Inside a cleaning pen's neck, a tunnel 7.2 mm wide and 10 high about the axis y 0, z 0, this piece joins the nozzle to the drive and slides 12 mm rearwards. At rest its front plugs into the nozzle's socket, 7.4 to 7.6 high at x 34 to 44 with windows 1.2 wide above and below at x 40.8 to 42.55, a head spring of 1.8 bore ends at x 34, a return spring of 2.9 bore lies at x 62 to 93, z 2.5, and a 2.4 mm dowel enters from below at x 99.6, on the tongue of the drive's rack, whose top lies at z -3.2 from x 97.4 rearwards. Above z 2.1 two ledges of the case leave 4.8 between them at x 56.3 to 66, and a rib of the case crosses over the return spring's axis at x 97 to 98, down to z 4. The case has a foot at x 91.5 to 97, 3.6 wide and up to z -2, which must stop both ends of the stroke and take 100 N, with two fork arms on it 1.6 apart that seat the return spring; a 3.4 mm ribbon centred on z 0 runs along each side and the runs must not touch; 50,000 a year.

The stem has to be a spring guide, a stop and a partition at once, so it is a single acetal moulding.

A rod 2.6 mm thick runs through the whole return spring and keeps it from buckling. Flats 1.3 mm apart let it pass between the fork arms. A blade of the mould rises from below to form its underside.

The slot over the foot is about 17.5 mm long; less the foot's 5.5, that gives the 12 mm stroke. Its front end bears on 2 × 1.1 × 2.8 = 6.2 mm², so 100 N gives 16 MPa. Its rear end is cut away below z -3.2 for the rack's tongue and bears on only 2 × 1.1 × 1.2 = 2.6 mm², so there 100 N gives 38 MPa, still below acetal's yield of about 65 MPa.

The body widens from 3.8 to 5.7 mm between x 34 and 61, which spreads the two ribbon runs gently. Shelves at z -2 carry their lower edges and also guide the stem on the tunnel's sides. Two barbs snap into the nozzle's windows, and a 1.6 mm spigot centres the head spring.

CAD program (CadQuery, mm):

```python
"""Stem."""

from math import radians, tan
import cadquery as cq

FINE = 0.6
PLAY = 0.2
FIT = 0.1
SNUG = 0.05
TIGHT = 0.02
STROKE = 12
NECK_Y = 4.9
NECK_Z = 6.2
WALL = 1.3
NECK_FLOOR = 1.2
TALL_RIB = 1.2
NECK_ROOF = NECK_Z - NECK_FLOOR
SEAT_X = 93
SEAT_END = 97
STOP_X = 91.5
RIBBON_W = 3.4
REEL_TOP = RIBBON_W / 2 + PLAY
NOZZLE_END = 44
NOZZLE_Y = 3.4
NOZZLE_Z = NECK_ROOF - PLAY
COLLAR_END = 25
SOCKET_Z = 3.8
SNAP_X = (41, 42.5)
SNAP_W = 1
SNAP_H = 0.45
HEAD_TRAVEL = 3
HEAD_SPRING = dict(wire=0.35, outer=2.5, active_coils=12, free_length=11, fitted_length=9)
SPIGOT_D, SPIGOT_L = 1.6, (HEAD_SPRING["fitted_length"] - HEAD_TRAVEL) / 2
RETURN_SPRING = dict(wire=0.4, outer=3.7, active_coils=32, free_length=52, fitted_length=31)
SPRING_X, SPRING_Z = SEAT_X - RETURN_SPRING["fitted_length"], 2.5
ROD_D, ROD_Y, ROD_END, ROD_LEAD = 2.6, 0.65, 96, 1  # the rod in the spring, whose flats run in the seat's fork
STEM_X, PLUG_Y = COLLAR_END + HEAD_SPRING["fitted_length"], 1.9
STEM_Y, STEM_WALL, STEM_TOP, RAMP_X, STEM_END, STEM_END_R = 2.85, 0.85, REEL_TOP, 61, 102, 2
BED_Z, SHELF_Y, SHELF_Z = SPRING_Z - RETURN_SPRING["outer"] / 2 - FIT, NOZZLE_Y - SNUG, -2  # what the spring and the ribbon's edge lie on
DOWEL_X, DOWEL_R, TONGUE_TOP = 99.6, 1.3, -3.2


def narrowed(size, length):
    """A half width, so far further along its draft."""
    return size - length * tan(radians(FINE))


def ramp_y(x):
    """Half the width at x of the stem's wedge, which the ribbon runs along."""
    return PLUG_Y + (STEM_Y - PLUG_Y) * (x - STEM_X) / (RAMP_X - STEM_X)


def socket_z(x):
    """Half the height at x of the nozzle's socket."""
    return narrowed(SOCKET_Z, NOZZLE_END - x)


def span(z, x0, x1, y0, y1):
    """A rectangle given by its limits, at height z."""
    return cq.Workplane("XY", origin=((x0 + x1) / 2, (y0 + y1) / 2, z)).rect(x1 - x0, y1 - y0)


def symmetric(*side):
    """An outline given by the corners of its upper half, in rising x."""
    return [(x, -y) for x, y in side] + list(side[::-1])


def wedge(height):
    """Wedge and side walls, which the ribbon runs along, up or down from the shelves."""
    return (
        cq.Workplane("XY", origin=(0, 0, SHELF_Z))
        .moveTo(STEM_X, -PLUG_Y)
        .lineTo(RAMP_X, -STEM_Y)
        .lineTo(STEM_END - STEM_END_R, -STEM_Y)
        .tangentArcPoint((STEM_END_R, STEM_END_R))
        .lineTo(STEM_END, STEM_Y)
        .lineTo(RAMP_X, STEM_Y)
        .lineTo(STEM_X, PLUG_Y)
        .close()
        .extrude(height, taper=FINE)
    )


def stem_pockets():
    """Openings from below: cored pockets, the slot under the spring's rod, and the slot for its seat, whose ends stop the stroke"""
    pockets = cq.Workplane("XY")
    for x0, x1, y, top in ((STEM_X + WALL, SNAP_X[0] - FIT, 0.7, STEM_TOP + 0.7), (SNAP_X[1] + FIT, NOZZLE_END + WALL, 0.7, STEM_TOP + 0.7),
                           (NOZZLE_END + WALL, SPRING_X - WALL, 0.9, NOZZLE_Z - WALL), (SPRING_X, SEAT_END, ROD_Y + SNUG, BED_Z),
                           (STOP_X - STROKE + SNUG, SEAT_END - SNUG, STEM_Y - STEM_WALL, BED_Z)):
        depth = top + NECK_ROOF
        draft = depth * tan(radians(FINE))  # the mouth is wider than the top
        pockets = pockets.union(
            span(-NECK_ROOF, x0 - draft, x1 + draft, -y - draft, y + draft).extrude(depth, taper=FINE)
        )
    return pockets


channel, flange = STEM_Y - STEM_WALL, NOZZLE_END + TALL_RIB
plug = [(x, socket_z(x) - TIGHT) for x in (STEM_X + 0.6, NOZZLE_END)]

stem = wedge(NOZZLE_Z - SHELF_Z).union(wedge(-NOZZLE_Z - SHELF_Z))

# its front is a plug in the nozzle
stem = stem.intersect(
    cq.Workplane("XZ")
    .polyline(symmetric((STEM_X - FIT, plug[0][1] - 0.4), *plug, (NOZZLE_END, NOZZLE_Z), (STEM_END + 1, NOZZLE_Z)))
    .close()
    .extrude(NECK_Y, both=True)
)

# above the ribbon, a block between the nozzle and the return spring is left; its sloped shoulders pass the case's ledges
block = (
    cq.Workplane("XY", origin=(0, 0, STEM_TOP))
    .polyline(symmetric((NOZZLE_END, ramp_y(NOZZLE_END)), (flange, channel), (SPRING_X, channel)))
    .close()
    .extrude(NOZZLE_Z)
)
stem = stem.cut(span(STEM_TOP, NOZZLE_END, STEM_END + 1, -NECK_Y, NECK_Y).extrude(NOZZLE_Z).cut(block))

# shelves under the ribbon, which bear on the neck's sides
stem = stem.union(
    span(SHELF_Z, flange, SEAT_END - 1, -SHELF_Y, SHELF_Y)
    .extrude(-NOZZLE_Z - SHELF_Z, taper=FINE)
    .faces("<Z")
    .edges("|X")
    .chamfer(0.3)
)

# barbs
stem = stem.union(
    cq.Workplane("XZ")
    .polyline(symmetric((SNAP_X[0], SOCKET_Z - FIT), (SNAP_X[1] - 0.4, SOCKET_Z + SNAP_H), (SNAP_X[1], SOCKET_Z + SNAP_H)))
    .close()
    .extrude(SNAP_W / 2, both=True)
)

# spigot for the head's spring
stem = stem.union(
    cq.Workplane("YZ", origin=(STEM_X + FIT, 0, 0)).circle(SPIGOT_D / 2).extrude(-SPIGOT_L - FIT)
)

# channel for the return spring, open at the rear
stem = stem.cut(span(BED_Z, SPRING_X, STEM_END + 1, -channel, channel).extrude(STEM_TOP - BED_Z))

# rod through the whole spring
rod_plane = cq.Plane(origin=(SPRING_X, 0, SPRING_Z), xDir=(0, 1, 0), normal=(1, 0, 0))
rod = (
    cq.Workplane(rod_plane)
    .circle(ROD_D / 2)
    .extrude(ROD_END - SPRING_X)
    .intersect(cq.Workplane(rod_plane).rect(2 * ROD_Y, ROD_D + 1).extrude(ROD_END - SPRING_X))
)
stem = stem.union(rod)

# its sloped end slips under the case's rib, however the stem pitches
stem = stem.cut(
    cq.Workplane("XZ", origin=(ROD_END, 0, SPRING_Z + ROD_D / 2))
    .polyline([(-4 * ROD_LEAD, ROD_LEAD), (0, -ROD_LEAD), (0, ROD_LEAD)])
    .close()
    .extrude(ROD_D / 2, both=True)
)

stem = stem.cut(stem_pockets())

# step over the rack's tongue
stem = stem.cut(span(TONGUE_TOP, SEAT_END - 0.5, STEM_END + 1, -NECK_Y, NECK_Y).extrude(-NOZZLE_Z))

# hole for the dowel
stem = stem.cut(cq.Workplane("XY", origin=(DOWEL_X, 0, BED_Z)).circle(DOWEL_R).extrude(NECK_Z, both=True))

result = stem
```
